- Output end of a leg joint's geared drive on a skiing robot. It bolts the drive to a frame plate and holds the output bearing and shaft seal.
- Datum: the plate's face, z = 0, with z toward the motor.
- Plate: 6 mm thick, 56 mm H7 bore, six countersunk M5 screws on a 75 mm circle, 10 mm of screw beyond the plate.
- Output hub: 50 mm across, turning, passes out through the plate.
- Shaft seal: 50 x 58 x 4 mm, from z = 1.
- Crossed roller bearing: 65 mm outside, 10 mm wide, from z = 7. The next housing, 85 mm across, grips its last 4 mm and is held by twelve M4 screws on a 75 mm circle, the first at 15° from an M5. They run through it in 4.5 mm holes, and their heads lie inside the drive.
- An O-ring, 65 x 1.5 mm, seals the joint between the housings.
- Load: 176 N m peak, either way. Grease inside, wet snow outside.
- Six a year.

Everything here is round and has to share one axis, so I turn it from 6061-T6, with the bearing and seal seats cut in one chucking.

A 4 mm high pilot, 55.96 mm across, centres it in the plate. Its 52 mm bore clears the hub by 1 mm all round. Behind it the bore steps to 58 mm for the seal and to 65 mm for the bearing, whose outer ring rests on a 3.2 mm wide shoulder.

The body ends at z = 13. That leaves 4 mm of the bearing standing out, so the same ring centres the next housing. A step at the rim, 2 mm wide and 1.15 mm deep, takes the O-ring, and about 4.5 mm of bearing seat remains below it. The O-ring alone doesn't keep the snow out: the M4 holes lie outside it and lead up into the drive, behind only 2.25 mm of bare rim. So the rim outside the step gets a thin coat of anaerobic flange sealant before the housings are joined, and the M4 threads get thread locker, as they are open toward the plate.

Both screw circles share the 75 mm diameter, 15° apart, and are tapped right through the 13 mm. At peak torque each M5 position carries 176 / (6 × 0.0375) = 782 N, which clamping friction should take.

The part in build123d (millimetres):

```python
"""Drive housing."""

import math
from dataclasses import dataclass
from build123d import *

PITCH = {2.5: 0.45, 3: 0.5, 4: 0.7, 5: 0.8, 6: 1.0}
TAP_DRILL = {2.5: 2.05, 3: 2.5, 4: 3.3, 5: 4.2, 6: 5.0}
PLAY = 0.04  # comes off a pilot or pin that slides into its bore
LEAD = 0.5  # lead-in chamfer
DRIVE_PILOT_H = 4
SEAL_Z, SEAL_W, ROLLER_Z = 1, 4, 7
ROLLER_GRIP = 4
SPLINE_GRIP = 3
SHIM_T = 0.15
CORD_STEP = (2, 1.15)
SWIVEL_THREAD = 11  # the swivel housing's mounting holes are blind, and end under its O-ring's step
RING_NUT_H = 7.5
NUT_COLLAR = 2
ENCODER_T = 2.5
ENCODER_W = 5
ENCODER_GAP = 0.5
READER_L = 13.5


@dataclass
class Drive:
    prefix: str  # of its pieces' names
    d: float  # housing
    pilot: float
    pcd: float
    hub_d: float
    hub_pcd: float
    hub_shim: float
    seal_d: float
    bore: float  # crossed roller bearing with a one-piece outer ring
    roller_d: float
    roller_w: float
    race: float
    shoulder: float
    spline_d: float  # strain wave reducer, cup component set
    spline_w: float
    spline_pcd: float
    spline_pd: float
    screw: int
    cup_h: float
    cup_room: float
    cup_bore: float
    cup_pcd: float
    cup_screw: int
    boss_d: float
    boss_h: float
    wave_hub: float
    wave_rise: float
    shaft: float  # motor
    key: float
    motor_l: float
    rated: float  # N m
    peak: float

    def __post_init__(self):
        self.roller_top = ROLLER_Z + self.roller_w
        self.rim = self.roller_top - ROLLER_GRIP
        self.ledge = self.d - 2 * READER_L  # the bore that the encoder's reader is flush with
        self.nut_d = self.ledge - 2 * (ENCODER_GAP + ENCODER_T)
        self.reader_z = self.roller_top + NUT_COLLAR + ENCODER_W / 2
        self.cup_z = self.roller_top + RING_NUT_H + 1
        self.spline_z = self.cup_z + self.cup_h
        self.spline_top = self.spline_z + self.spline_w
        self.carrier_top = self.spline_z + SPLINE_GRIP
        self.wave_top = self.spline_top + self.wave_rise
        self.foot = self.cup_z + 4.5 if self.d > self.spline_d else None  # a carrier that is slimmer than its housing has a foot with screws of its own


LIFT = Drive("", d=85, pilot=56, pcd=75, hub_d=50, hub_pcd=38, hub_shim=SHIM_T, seal_d=58, bore=40, roller_d=65, roller_w=10, race=53, shoulder=47,
             spline_d=85, spline_w=10, spline_pcd=75, spline_pd=63.5, screw=4, cup_h=21.8, cup_room=67, cup_bore=20, cup_pcd=30, cup_screw=6, boss_d=40, boss_h=5.3,
             wave_hub=25.1, wave_rise=5.2, shaft=11, key=4, motor_l=38, rated=67, peak=176)
SWIVEL = Drive("Swivel ", d=98, pilot=66, pcd=89, hub_d=60, hub_pcd=48, hub_shim=0, seal_d=68, bore=50, roller_d=80, roller_w=13, race=65, shoulder=57,
               spline_d=70, spline_w=7.5, spline_pcd=62, spline_pd=50.8, screw=3, cup_h=21.3, cup_room=53, cup_bore=16, cup_pcd=24, cup_screw=5, boss_d=32, boss_h=4.3,
               wave_hub=20.9, wave_rise=4.7, shaft=9, key=3, motor_l=34, rated=40, peak=92)
DOWN = (Align.CENTER, Align.CENTER, Align.MAX)
X, Y, Z = Vector(1, 0, 0), Vector(0, 1, 0), Vector(0, 0, 1)


def spot(at, out=Z, along=None):
    """A place whose z points along out."""
    out = Vector(out).normalized()
    return Location(Plane(Vector(at), x_dir=along or (Y if abs(out.X) > 0.999 else X - out * out.X), z_dir=out))


def top(points, z):
    return [Pos(u, v, z) for u, v in points]


def under(points, z=0):
    return [spot((u, v, z), -Z) for u, v in points]


def polar(r, angle, centre=(0, 0)):
    return centre[0] + r * math.cos(math.radians(angle)), centre[1] + r * math.sin(math.radians(angle))


def ring(pcd, count, start=0, centre=(0, 0)):
    return [polar(pcd / 2, start + 360 * k / count, centre) for k in range(count)]


def drill(places, d, depth):
    with Locations(*places):
        Cylinder(d / 2, depth, align=DOWN, mode=Mode.SUBTRACT)


def tap(places, size, depth, through=False):
    """A thread at its major diameter; a blind one has three pitches of tap drill under it."""
    drill(places, size, depth)
    if not through:
        drill(places, TAP_DRILL[size], depth + 3 * PITCH[size])


def section(points):
    """Half the section of a round piece, as (radius, z); a third number chamfers that corner."""
    with BuildSketch(Plane.XZ) as shape:
        with BuildLine():
            Polyline(*[p[:2] for p in points], close=True)
        make_face()
        for r, z, size in (p for p in points if len(p) > 2):
            chamfer(shape.vertices().sort_by_distance((r, z, 0))[0], size)
    return shape.sketch


def mount_holes(k, centre=(0, 0)):
    return ring(k.pcd, 6, 0, centre)


def carrier_holes(k):
    return ring(k.pcd, 12, 15)


k = LIFT

pilot, r, lip, (wide, deep) = (k.pilot - PLAY) / 2, k.d / 2, k.hub_d / 2 + 1, CORD_STEP
ledge = [(k.ledge / 2, ROLLER_Z), (k.ledge / 2, SEAL_Z + SEAL_W + 1)] if k.ledge > k.seal_d else []
with BuildPart() as part:
    revolve(section([(lip, -DRIVE_PILOT_H, LEAD), (pilot, -DRIVE_PILOT_H, LEAD), (pilot, 0), (r, 0, LEAD), (r, k.rim, LEAD),
                     (k.roller_d / 2 + wide, k.rim), (k.roller_d / 2 + wide, k.rim - deep), (k.roller_d / 2, k.rim - deep, 0.3), (k.roller_d / 2, ROLLER_Z),
                     *ledge, (k.seal_d / 2, ledge[-1][1] if ledge else ROLLER_Z, 0.3), (k.seal_d / 2, SEAL_Z), (lip, SEAL_Z)]), Axis.Z)
    if k is SWIVEL:
        tap(under(mount_holes(k)), 5, SWIVEL_THREAD)
    else:
        tap(under(mount_holes(k)), 5, k.rim, through=True)
    tap(top(carrier_holes(k), k.rim), 4, k.rim, through=True)  # they lead into the drive: flange sealant on the rim outside the step, thread locker in these threads

result = part.part
```
